The deck of a vineyard rover is built from slotted aluminium profile. Across its front end a rail shows two open slots, which would pack with mud and leaves. Close them.

Datum: the rail's outer face, its underside and the middle of its length.

- The slots run the full length, 15 and 45 mm above the underside. M6 slot nuts can be set anywhere along them.
- Side rails stand at 210 mm each side of the middle.
- The deck plate's underside is 60 mm up and runs out over the face.
- Deck brackets lie just below the underside level and stick out 12 mm from the face.
- There is no working load, only knocks from twigs and boots, rain and hose water.
- Two a year.

This is a cover with no load, so a flat 2 mm plate of 5052 is enough. It is laser-cut and powder-coated against weather and scratches.

It is 419 mm wide, which leaves 0.5 mm at each side rail. Its height runs from 1 mm above the rail's underside to 59.5 mm. The lower gap keeps it off the brackets and the upper one off the deck plate, so it goes on and comes off without loosening either. The corners are rounded by 2 mm.

Six 6.6 mm holes lie over the slots, at 15 and 45 mm up and at -135, 0 and 135 mm across. Three columns keep so thin a plate flat on the rail. The holes give an M6 screw only 0.3 mm of play each way, so nuts that were set by eye are nudged along the slot with a pin through the hole until they line up.

The model, in CadQuery:

```python
"""Deck end plate, drawn flat: x runs along the rail from its middle, y up from its underside and z out from its face. The screws' (y, z) are x and y here."""

import cadquery as cq

CLEAR = {3: 3.4, 4: 4.5, 5: 5.5, 6: 6.6, 8: 9, 10: 11}  # clearance holes; a hole at the thread's own size is tapped
RAIL = (30, 60)
RAIL_Y = 225
END_PLATE_T, END_PLATE_SCREWS = 2, [(y, z) for y in (-135, 0, 135) for z in (15, 45)]


def middle(span):
    return (span[0] + span[1]) / 2


def extent(span):
    return span[1] - span[0]


CROSS_L = 2 * RAIL_Y - RAIL[0]
PLATE_Y = (1, RAIL[1] - 0.5)

plate = (
    cq.Workplane("XY")
    .center(0, middle(PLATE_Y))
    .rect(CROSS_L - 1, extent(PLATE_Y))
    .extrude(END_PLATE_T)
    .edges("|Z")
    .fillet(2)
)
screws = cq.Workplane("XY").pushPoints(END_PLATE_SCREWS).circle(CLEAR[6] / 2).extrude(END_PLATE_T)

result = plate.cut(screws)
```
